We need the cover over the outer battery cell of a prosthetic forearm; it also carries the power button and charge socket. Datum: the centre of the shell's flat seat, 84.4 x 41.4 mm, X toward the wrist, Z across.

- Cell: 53 x 34.5 x 11 mm, centred at X -7.9, top 10.2 mm above the seat. A 2 mm foam pad must press on it.
- Button and socket: M8 threads at X 29, Z 4.5 and -10. Heads are 10 mm across and 2 mm high, and may stand 1 mm proud. Below the heads they are 13 mm long, and end in the shell's hatch (X 16 to 35, Z -13.8 to 11). Their nuts need a 15 mm round socket spanner and mustn't touch the cell. Leads run from the cell to this end.
- Shell lugs, 6 mm high, with M2 threads 3 mm above the seat: two in the face at X -39.1 (Z ±11.5), one in the face at Z -17.6 (X 32.5).

It slides through sleeves, meets sweat and knocks, and may stand 16 mm high. 200 a year.

The cover must squeeze the foam, keep the nuts off the cell and stay low. I print it in nylon, open side up, and paint it; 200 a year need no mould.

It is 13.5 mm high with a 1.8 mm roof. That leaves 11.7 mm inside, so the foam over the cell is pressed from 2 to 1.5 mm. Round button and socket the roof is 3 mm thick, with an oval recess 1.5 mm deep. The nuts clamp 1.5 mm, and the heads stand only 0.5 mm proud.

A cross wall guards the cell. Its face is 8.5 mm from the fittings' centres, which clears the spanner's 7.5 mm radius. It stops 5.5 mm above the seat, so the leads pass.

The three screws enter from end and side, leaving the top free of screws. A skirt 6.5 mm high adds 1 mm to the wall there: a countersunk M2 head takes 1.15 mm, which would leave only 0.65 mm of a 1.8 mm wall. The top edge is rounded by 2.4 mm for sleeves.

The model, in FreeCAD:

```python
"""Battery housing. The centre of the shell's seat lies at X -101, Y -41.5, Z 0, and the housing rises from it toward -Y."""

import FreeCAD as App
import Part
from FreeCAD import Vector

HOUSING_X, HOUSING_SIZE, HOUSING_WALL, HOUSING_CORNER, PLINTH_Y = -101, (82, 39, 13.5), 1.8, 5, -41.5
SKIRT_OUT, SKIRT_HIGH = 1, 6.5
PANEL_X, BUTTON_Z, JACK_Z, PANEL_WIDE, PANEL_DEEP = -72, 4.5, -10, 12.5, 1.5
BATTERY_X = -108.9
BATTERY_SIZE = (53, 34.5, 11)
BATTERY_WALL = 1.4
BATTERY_PLAY = 0.5
HOUSING_SCREW_Y = -44.5
HOUSING_SCREW_Z = 11.5
HOUSING_SCREW_X = -68.5
PANEL_THREAD = 8
HOUSING_FACE = PLINTH_Y - HOUSING_SIZE[2]
SINK_D = {2: 4.5, 3: 6.8}
CLEARANCE = {2: 2.2, 3: 3.4}
PANEL_Y = HOUSING_FACE + PANEL_DEEP


def facing(at, way):
    """A place at a point, with Z along a direction."""
    return App.Placement(Vector(*at), App.Rotation(Vector(0, 0, 1), Vector(*way)))


def cuboid(x, y, z):
    return Part.makeBox(x[1] - x[0], y[1] - y[0], z[1] - z[0], Vector(x[0], y[0], z[0]))


def centred(size):
    return -size / 2, size / 2


def countersunk(place, m, depth):
    """The seat and clearance hole of an ISO 10642 screw."""
    r, top = CLEARANCE[m] / 2, SINK_D[m] / 2
    corners = [(0, 2), (top, 2), (top, 0), (r, r - top), (r, -depth), (0, -depth), (0, 2)]
    section = Part.Face(Part.makePolygon([Vector(x, 0, z) for x, z in corners]))
    tool = section.revolve(Vector(0, 0, 0), Vector(0, 0, 1), 360)
    return tool.transformed(place.toMatrix())


def housing_block(out, start, end):
    """The housing's outline, grown by out, from start to end above the seat."""
    x0, x1 = centred(HOUSING_SIZE[0] + 2 * out)
    block = cuboid((HOUSING_X + x0, HOUSING_X + x1), (PLINTH_Y - end, PLINTH_Y - start), centred(HOUSING_SIZE[1] + 2 * out))
    return block.makeFillet(HOUSING_CORNER + out, [e for e in block.Edges if e.BoundBox.YLength > 1])


def round_top(block, radius, y):
    """Round the edges of the block's face at y."""
    return block.makeFillet(radius, [e for e in block.Edges if abs(e.CenterOfMass.y - y) < 0.01])


BAY_X = [BATTERY_X + end for end in centred(BATTERY_SIZE[0] + 2 * BATTERY_PLAY)]
HOUSING_SCREWS = [*(facing((HOUSING_X - HOUSING_SIZE[0] / 2 - SKIRT_OUT, HOUSING_SCREW_Y, z), (-1, 0, 0)) for z in (-HOUSING_SCREW_Z, HOUSING_SCREW_Z)),
                  facing((HOUSING_SCREW_X, HOUSING_SCREW_Y, -HOUSING_SIZE[1] / 2 - SKIRT_OUT), (0, 0, -1))]

(_, wide, high), bay = HOUSING_SIZE, BAY_X[1]

housing = round_top(housing_block(0, 0, high), 2.4, HOUSING_FACE)
skirt = round_top(housing_block(SKIRT_OUT, 0, SKIRT_HIGH), 0.8, PLINTH_Y - SKIRT_HIGH)
housing = housing.fuse(skirt).removeSplitter()

cavity = housing_block(-HOUSING_WALL, -1, high - HOUSING_WALL)
cavity = cavity.cut(cuboid((bay, 0), (-60, HOUSING_FACE + 2 * PANEL_DEEP), centred(wide)))
housing = housing.cut(cavity)

# a wall keeps the cell from the panel's nuts, with room for a socket spanner of 15 round each; the leads pass over it
wall = cuboid((bay, bay + BATTERY_WALL), (HOUSING_FACE + HOUSING_WALL, PLINTH_Y - 5.5), centred(wide - HOUSING_WALL))
housing = housing.fuse(wall).removeSplitter()

r = PANEL_WIDE / 2
a, b = Vector(PANEL_X - r, PANEL_Y, JACK_Z), Vector(PANEL_X - r, PANEL_Y, BUTTON_Z)
c, d = Vector(PANEL_X + r, PANEL_Y, BUTTON_Z), Vector(PANEL_X + r, PANEL_Y, JACK_Z)
slot = Part.Wire([
    Part.LineSegment(a, b).toShape(),
    Part.Arc(b, Vector(PANEL_X, PANEL_Y, BUTTON_Z + r), c).toShape(),
    Part.LineSegment(c, d).toShape(),
    Part.Arc(d, Vector(PANEL_X, PANEL_Y, JACK_Z - r), a).toShape(),
])
housing = housing.cut(Part.Face(slot).extrude(Vector(0, -PANEL_DEEP, 0)))

for z in (BUTTON_Z, JACK_Z):
    housing = housing.cut(Part.makeCylinder((PANEL_THREAD + 0.3) / 2, 4, Vector(PANEL_X, PANEL_Y + 3, z), Vector(0, -1, 0)))
for place in HOUSING_SCREWS:
    housing = housing.cut(countersunk(place, 2, 3.5))

result = housing.removeSplitter()
Part.show(result)
```
